Both sides of a robot's upper arm carry a plastic shell that is wider than the arm. Something flat must close each shell's underside against the arm's face. One piece should fit either side.

Coordinates in mm: z up the arm from the shoulder joint, x forward; the same on both sides.
- Shell edge: x −84 to 53 at z 250, −90 to 61 at 305, −83 to 70 at 375, −73 to 75 at 435; rounded top at 507. Below z 220 the edge steps back, 3.5 mm further from the arm.
- The arm's face has a recess that ends at z 204, between x −62 and 28. The shell's rounded lower end leaves its corners uncovered. Close them; you may reach down to z 200.
- Shell screws, M3: (−70, 250), (−70, 320), (−64, 392). Pegs, 4 mm: (37, 250), (57, 400).
- Keep clear: a 110 mm flange at (0, 440) and, for a belt drive and posts, x −59 to 27 from z 217 to 385.

300 a year, indoors, clamped only.

Since the holes have the same coordinates on both sides, one flat plate with no bends or countersinks serves left and right. It is 0.91 mm 5052 sheet, laser cut and painted. The shell's screws clamp it along the back edge; at the front, where there are only pegs, the shell's edge just lies over it. Below z 220 that edge stands 3.5 mm clear: a flat plate leaves this slot open, so the shell's underside is not closed there, as it must be. The shells must be moulded without the step, so that their edge meets the plate at the lower end too. As drawn, the strip under the window, 8 to 9 mm wide, is held by its own stiffness alone. Nothing loads the strip, so 0.91 mm is enough.

The outer edge follows the shell up to z 506. At the bottom it runs nearly straight, at about z 202, instead of following the shell's round end. That covers the lower corners of the recess.

The window has a 57 mm radius round the flange, 2 mm clear of it, and narrows to a rounded foot at z 211. The belt drive and the posts can then stand out through the plate.

Three 3.4 mm holes pass the shell's screws and two 4.3 mm holes its pegs, so the shell also locates the plate.

The part in build123d (millimetres):

```python
"""Upper arm backing, drawn flat: x is the arm's x, y is the arm's z, and the origin lies on the shoulder joint's axis."""

import math
from typing import NamedTuple
from build123d import *

Z = Vector(0, 0, 1)
UPPER_ARM = 440
BACKING_T = 0.91
CLEARANCE = {3: 3.4, 4: 4.5, 5: 5.5, 6: 6.6, 8: 9}
ARM_SHELL_SCREWS, ARM_SHELL_PEGS = [(-70, 250), (-70, 320), (-64, 392)], [(37, 250), (57, 400)]
ARM_BACKING = [(2, 433, 73), (25, 308, 115), (-53, 245, 28), (-56, 216, 13), (14, 236, 34), (34, 240, 17)]
ARM_BACKING_WINDOW = [(0, UPPER_ARM, 57), (-52, 310, 10), (-52, 221, 10), (18, 221, 10)]


def spot(way, level, at):
    """The point `at` on a face square to `way`: (y, z) across x, (x, z) across y, (x, y) across z."""
    u, v = at
    return Vector(level, u, v) if abs(way.X) > 0.5 else Vector(u, level, v) if abs(way.Y) > 0.5 else Vector(u, v, level)


def wrapped(circles):
    """The arcs (start, middle, end) of a band round the circles; a negative radius is a hollow corner."""
    normals = []
    for (u0, v0, r0), (u1, v1, r1) in zip(circles, circles[1:] + circles[:1]):
        normals.append(math.atan2(v1 - v0, u1 - u0) - math.acos((r0 - r1) / math.hypot(u1 - u0, v1 - v0)))
    arcs = []
    for k, (u, v, r) in enumerate(circles):
        sweep = math.copysign((normals[k] - normals[k - 1]) * math.copysign(1, r) % (2 * math.pi), r)
        arcs.append([(u + r * math.cos(normals[k - 1] + sweep * t), v + r * math.sin(normals[k - 1] + sweep * t)) for t in (0, 0.5, 1)])
    return arcs


def outline(circles, way=Z, level=0):
    """The face inside that band."""
    arcs = [[spot(way, level, p) for p in arc] for arc in wrapped(circles)]
    with BuildLine() as line:
        for arc, following in zip(arcs, arcs[1:] + arcs[:1]):
            ThreePointArc(*arc)
            Line(arc[2], following[0])
    return Face(line.wire())


def cut(features):
    """Takes the features out of the part that is being built."""
    for feature in features:
        add(feature.tools(), mode=Mode.SUBTRACT)


class Plate(NamedTuple):
    """A flat piece, cut out of sheet: outline, openings, round holes (u, v, d), and the holes that are drilled."""
    t: float
    circles: list
    openings: list = []
    rounds: list = []
    drilled: list = []


def sized(at, d):
    return [(u, v, d) for u, v in at]


PEG = 4
ARM_BACKING_PLATE = Plate(BACKING_T, ARM_BACKING, [ARM_BACKING_WINDOW], sized(ARM_SHELL_SCREWS, CLEARANCE[3]) + sized(ARM_SHELL_PEGS, PEG + 0.3))
plate = ARM_BACKING_PLATE

with BuildPart() as part:
    extrude(outline(plate.circles) if len(plate.circles) > 1 else Face(Wire.make_circle(plate.circles[0][2])), amount=plate.t, dir=Z)
    for circles in plate.openings:
        extrude(outline(circles), amount=plate.t, dir=Z, mode=Mode.SUBTRACT)
    for u, v, d in plate.rounds:
        with Locations((u, v)):
            Hole(d / 2)
    cut(plate.drilled)

result = part.part
```
